Liquid leaves a drone's 10 litre polyethylene spray tank through a 36 mm hole in its flat underside, where the wall is 2.4 mm thick, and this part makes that hole into a connection that can be undone for cleaning. Measured outward from the tank's face, a union nut with a 6 mm pitch thread (36.5 mm bore, 41.5 mm root) starts at 3 mm and presses a flat gasket, 35 mm outside and 25.8 mm inside, on the part's end at 19 mm; a 26.2 mm spigot reaches inside. It must never leak pesticide at the joint with the tank, and 3,000 are made a year.

The joint with the tank matters most, so I weld it, and that settles the material: HDPE like the tank. A pilot 2.4 mm deep centres the neck in the hole. It is 35.6 mm across, 0.2 mm clear a side: at 36 mm, the same as the hole, it would have no room to spin, and could bind and melt at its side before the foot seats. A foot 44 mm across and 1.5 mm thick lies on the tank's face for the spin weld and stays below the nut.

The thread stands 2.5 mm high on a 36 mm body, for two turns. With the nut's clearance 2.25 mm engages, which forgives soft plastic and dirt. Two slides form it in the mould, and it is flattened where they meet, so that flash there cannot jam the nut.

The wall is 2 mm next to the lip and thins with the draft to 1.8 mm at the foot; in the pilot, which gives up its clearance, it is 1.6 mm. At the end a lip turns inward to a 27 mm bore, which gives the gasket a wide flat land and leaves the spigot 0.4 mm a side. The rest of the inside opens toward the foot, so the core draws out that way.

CAD program (FreeCAD, mm):

```python
"""Outlet neck."""

from math import radians, tan

import FreeCAD as App
import Part
from FreeCAD import Vector

DRAFT = 0.6  # degrees, on mouldings
THREAD_FLANK = 15
TANK_WALL = 2.4
NECK_WALL = 2
PILOT_PLAY = 0.2  # a side, so that the pilot spins freely in the tank's opening
NECK_PITCH, NECK_RIDGE, NECK_TIP, NECK_THREAD, NECK_TURNS = 6, 2.5, 1.7, 15.5, 2  # the moulded thread
OUTLET_D = 36
OUTLET_H = 19
OUTLET_BORE = 27
OUTLET_FOOT = 44


def outline(points):
    """A closed wire through corners (x, z), in the XZ plane."""
    corners = [Vector(x, 0, z) for x, z in points]
    return Part.makePolygon(corners + corners[:1])


def thread_turns(foot, crest, tip, pitch, start, turns):
    """Single turns of a right-hand thread about z, counted from the height `start`. It rises from the radius `foot` to `crest`, where it is `tip` wide."""
    half = tip / 2 + (crest - foot) * tan(radians(THREAD_FLANK))
    section = outline([(foot, -half), (crest, -tip / 2), (crest, tip / 2), (foot, half)])
    helix = Part.Wire(Part.makeHelix(pitch, pitch, foot).Edges)
    turn = helix.makePipeShell([section], True, True)
    return [turn.translated(Vector(0, 0, start + k * pitch)) for k in turns]


def threaded_neck(d, bore, seat, height, foot):
    """A neck with a pilot that stands in the tank's opening, a foot that lies on it, and a lip for the gasket."""
    # The neck is moulded apart and spin-welded on, since the tank's two mould halves would not let go of a thread
    r, pilot, lip = d / 2, seat - TANK_WALL, height - TANK_WALL
    profile = outline([(r - PILOT_PLAY - 0.5, pilot), (r - PILOT_PLAY, pilot + 0.8), (r - PILOT_PLAY, seat), *foot, (r, height - 0.6), (r - 0.6, height),
                       (bore / 2, height), (bore / 2, lip), (r - NECK_WALL, lip), (r - NECK_WALL + (lip - pilot) * tan(radians(DRAFT)), pilot)])
    neck = Part.Face(profile).revolve(Vector(0, 0, 0), Vector(0, 0, 1), 360)
    flats = Part.makeBox(2 * d, 2 * (r + 0.3), height - seat, Vector(-d, -r - 0.3, seat))  # the thread is flattened where the mould's slides meet
    turns = thread_turns(r - 0.4, r + NECK_RIDGE, NECK_TIP, NECK_PITCH, height - NECK_THREAD, range(NECK_TURNS))
    return neck.fuse([turn.common(flats) for turn in turns])


r = OUTLET_FOOT / 2

result = threaded_neck(OUTLET_D, OUTLET_BORE, 0, OUTLET_H, [(r, 0), (r, 1.5), (OUTLET_D / 2, 1.7)])
Part.show(result)
```
